In each foot of a tripod, a 16 mm stainless ball is held up against a spherical rim. I need the piece that presses it there from below and lets us set how stiffly the joint turns.

Datum is the ball's centre. The aluminium foot has an M18 × 1 thread that starts at its sole, 16 mm below the centre, and ends 7 mm below it, with a relief above that reaches to 5 mm below the centre. The floor is 18 mm below the centre, and your part must never touch it. It can be reached only from underneath, through that threaded hole.

It carries the leg's whole load, up to 150 N downward, while the ball swivels 12° either way. The joint is greased, but water and grit get near it. Once set, it must stay put; after wear, we want to take up the slack by small steps. Plan on 1,500 a year.

This is a screw with a cone in its end, turned from C360 brass. Brass runs against the stainless ball without seizing and is soft enough to wear before the ball does.

The cone is 120°. It touches the ball on an 8 mm circle, and 150 N of load presses there with 150 / cos 30° = 173 N. A 60° cone would wedge the ball with 300 N and raise the joint's friction under load, as it tilts, by about 40%.

The body is 9 mm long and threaded M18 × 1 all along. A quarter turn moves it 0.25 mm, which is ample to take up wear. The friction is set in the last few degrees, as the ball is gripped metal to metal: 5° moves the seat 0.014 mm. Thread locker then holds it.

Two 2.5 mm holes in the underside, 3 mm deep, take a pin spanner, since nothing can stand out below. That face lies 1 mm inside the sole and 3 mm off the floor.

CAD program (OpenSCAD, mm):

```openscad
// Ball seat. Screwed up by a pin spanner until its cone grips the ball.
// z = 0 is the floor; the ball's centre lies at BALL_Z.

$fn = 96;

BALL_D = 16;
BALL_Z = 18;
SEAT_THREAD = 18;
SEAT_SPAN = [3, 12];
SEAT_CONE = 120;
SEAT_PIN_D = 2.5;

low = SEAT_SPAN[0];
top = SEAT_SPAN[1];
r = SEAT_THREAD / 2;
half = SEAT_CONE / 2;
apex = BALL_Z - BALL_D / 2 / sin(half);
lead = 0.7;  // chamfer at both ends of the thread
eps = 0.01;

difference() {
    rotate_extrude()
        polygon([
            [0, low],
            [r - lead, low],
            [r, low + lead],
            [r, top - lead],
            [r - lead, top],
            [(top - apex) * tan(half), top],
            [0, apex]
        ]);

    // holes for the pin spanner
    for (a = [0, 180])
        rotate([0, 0, a])
            translate([5.5, 0, low - eps])
                cylinder(d = SEAT_PIN_D, h = 3 + eps);
}
```
